We need the soft sleeve between a forearm stump and the hard socket of a prosthetic arm; 50 a year. Measured from the stump's end, the limb is 34 mm across at 8 mm, 59 at 80 mm and 82 at 160 mm. The socket's bore is 56 mm across at 23 mm, 66 at 79 mm and 81 at 129 mm.

A steel locking pin has to be held at the closed end. Its root is a disc 24 mm across and 1.5 thick, with four 3.5 mm holes and a 10 mm boss pointing away from the limb. The arm and its load pull on it with 115 N. A knitted sock 0.5 mm thick, which doesn't stretch lengthwise, will be bonded over the outside and carries that pull up the limb. The sleeve is worn all day on bare skin, in heat and sweat, and is rolled on with one hand.

The sleeve must be soft on skin and grip it, and roll on easily, so it is silicone, poured into a mould between a cavity and a limb-shaped core. The pin lies in the mould as an insert, and silicone flows through the disc's four holes and keys it.

The side wall is 2 mm. With the sock it makes 2.5 mm, which rolls easily and leaves room in the socket's bore. The closed end is 9.5 mm thick, because it has to bury the disc: 3 mm of silicone lies between the limb and the steel.

Under pull the disc presses the silicone outward against the sock's closed end. The disc's area outside the boss, less the holes, is about 335 mm², so 115 N gives 0.34 MPa. The sock then spreads the pull along the limb, and the thin wall needn't stretch to carry it.

The open end has a wavy hem, and cavity and core part along it.

The part in build123d (millimetres):

```python
"""Liner. z = 0 is the lowest point of its hem; the stump's end lies at z = 181, and the pin points up."""

from build123d import *

COLLAR_Z = 338  # the socket's wrist end, above the liner's hem while the liner is still LINER_TRAVEL short of home
LINER_ROWS = [(45.6, -2), (43.4, 22), (41.3, 37), (38, 58), (34.7, 79), (31.9, 101), (29.3, 122), (24.2, 163), (20.3, 179), (10.6, 189), (0, 191)]  # radius, z
LINER_WALL = 2.5
SOCK_THICK = 0.5
CUSHION_FROM, CUSHION = 163, [(17, 173), (9, 179.5), (0, 181)]  # the inside of the thick end: radius, z
HEM = [(-60, 1), (-45, 1.5), (-35, 5), (-25, 2), (-13, 9), (-4, 8), (8, 6.5), (19, 3.5), (28, 0), (35, 7.5), (45, 5.5), (60, 5)]  # x, z
LINER_TRAVEL = 130  # until the pin's cone seats in the lock, with 1 mm of room round the liner
DISC_D, DISC_Z, DISC_THICK, DISC_HOLES, DISC_HOLE_D, DISC_PCD = 24, 184, 1.5, 4, 3.5, 17  # the silicone keys through the holes
PIN_BOSS_D, PIN_BOSS_TOP, LINER_PIN_D, PIN_TIP_D, PIN_TIP_LONG = 10, 191.2, 7, 3, 2
TEETH, TOOTH_PITCH, TOOTH_DEEP, TOOTH_CREST, TOOTH_ROOT = 5, 2, 0.8, 0.3, 0.7  # the first clicks 8 mm short of home: a limb 13 mm more in girth
TOOTH_PLAY = 0.8  # at home the last tooth stands this far past the shuttle, the lock's sprung plate
SHUTTLE_THICK = 2
SHUTTLE_Z = -14.3  # the shuttle's underside at its lowest, from the socket's wrist end and not from the hem
LINER_HOME = LINER_TRAVEL - COLLAR_Z
TOOTH_FACES = [SHUTTLE_Z + SHUTTLE_THICK + TOOTH_PLAY - LINER_HOME + k * TOOTH_PITCH for k in range(TEETH)]
PIN_TIP = TOOTH_FACES[-1] + TOOTH_CREST + PIN_TIP_LONG


def liner_form(wall=0, cushion=False):
    """The solid inside the liner's skin, or so far under it, before the hem is trimmed. With its cushion it is the limb."""
    with BuildLine():
        skin = Spline(*LINER_ROWS, tangents=((-0.08, 1), (-1, 0)))
    rows = [skin @ (k / 24) + (skin % (k / 24)).rotate(Axis.Z, 90) * wall for k in range(25)] if wall else LINER_ROWS
    if cushion:
        rows = [row for row in rows if row.Y < CUSHION_FROM] + CUSHION
    with BuildPart() as form:
        with BuildSketch(Plane.XZ):
            with BuildLine():
                side = Spline(*rows, tangents=((-0.08, 1), (-1, 0)))
                Polyline(side @ 1, (0, (side @ 0).Y), side @ 0)
            make_face()
        revolve(axis=Axis.Z)
    return form.part


def below_hem(depth=10):
    with BuildPart() as below:
        with BuildSketch(Plane.XZ):
            with BuildLine():
                Spline(*HEM)
                Polyline(HEM[-1], (HEM[-1][0], -depth), (HEM[0][0], -depth), HEM[0])
            make_face()
        extrude(amount=HEM[-1][0], both=True)
    return below.part


def make_liner_pin():
    """In the liner's coordinates: disc, seating cone and ratchet teeth"""
    disc, boss, crest, root = DISC_D / 2, PIN_BOSS_D / 2, LINER_PIN_D / 2, LINER_PIN_D / 2 - TOOTH_DEEP
    teeth = [corner for z in TOOTH_FACES for corner in ((crest, z - TOOTH_PITCH + TOOTH_CREST), (root, z - TOOTH_ROOT), (root, z), (crest, z))]
    with BuildPart() as pin:
        with BuildSketch(Plane.XZ):
            Polygon((0, DISC_Z), (disc, DISC_Z), (disc, DISC_Z + DISC_THICK), (boss, DISC_Z + DISC_THICK), (boss, PIN_BOSS_TOP), (crest, PIN_BOSS_TOP + boss - crest),
                    *teeth, (crest, PIN_TIP - PIN_TIP_LONG), (PIN_TIP_D / 2, PIN_TIP), (0, PIN_TIP), align=None)
        revolve(axis=Axis.Z)
        with Locations((0, 0, DISC_Z + DISC_THICK)):
            with PolarLocations(DISC_PCD / 2, DISC_HOLES):
                Hole(DISC_HOLE_D / 2, DISC_THICK)
    return pin.part


outside, inside, below, pin = liner_form(SOCK_THICK), liner_form(LINER_WALL, cushion=True), below_hem(), make_liner_pin()
with BuildPart() as liner:
    add(outside)
    add(below, mode=Mode.SUBTRACT)
    add(inside, mode=Mode.SUBTRACT)
    add(pin, mode=Mode.SUBTRACT)

result = liner.part
```
